Near each end of an air cylinder's stroke, this part must enter a 20 mm floating seal and trap the air behind it, so that the piston is braked over at least 18 mm. Take the piston's end face as zero. At the end of travel the seal's lip stands 5.4 mm from it at one end of the cylinder and 6.4 mm at the other, and the surrounding 21 mm cavity closes at 30 mm. The part sits on a 10.985 mm pilot. The 16 mm rod begins 5 mm from the piston's face and clamps the part against the piston with 11 kN, through a ring 11.6 to 15.3 mm in diameter. Yearly quantity: 40,000.

I make it a cup: the rod's end stands inside and clamps the floor, while the wall reaches out over the rod into the seal. It is turned from 6061-T6 bar, with outside and bores finished in one chucking so that they share an axis.

The outside is 20 mm and the length 28 mm, 2 mm short of the cavity's end. The last 2.5 mm tapers to 18 mm, so it finds the seal without catching the lip. Full diameter reaches 25.5 mm, which leaves 20 mm of braking at one end and 19 mm at the other.

The 11 mm hole in the floor centres the cup on the pilot. The wall's 16.2 mm bore clears the rod, so the rod can't pull it off centre. That leaves a 1.9 mm wall.

The floor is 5 mm thick. The rod presses it with 11,100 N on 79 mm², or 141 MPa, which 6061-T6 bears.

The part in CadQuery (millimetres):

```python
"""Cushion sleeve. A cup that clears the rod's inner end; its floor is centred on the pilot and clamped against the piston."""

import cadquery as cq

PILOT_D = 11
SPEAR_D, SPEAR_L, SPEAR_BORE, SPEAR_FLOOR, SPEAR_TIP, SPEAR_TAPER = 20, 28, 16.2, 5, 18, 2.5
SPEAR_OUTLINE = [(SPEAR_TIP, SPEAR_L), (SPEAR_D, SPEAR_L - SPEAR_TAPER), (SPEAR_D, 0)]


def revolved(outline):
    """An outline of (diameter, z) revolved about z, closed along the axis."""
    ends = [(0, outline[-1][1]), (0, outline[0][1])]
    return (
        cq.Workplane("XZ")
        .polyline([(d / 2, z) for d, z in outline + ends])
        .close()
        .revolve(360, (0, 0), (0, 1))
    )


result = (
    revolved(SPEAR_OUTLINE)
    .faces(">Z")
    .workplane(origin=(0, 0, SPEAR_L))
    .cboreHole(PILOT_D, SPEAR_BORE, SPEAR_L - SPEAR_FLOOR)
)
```
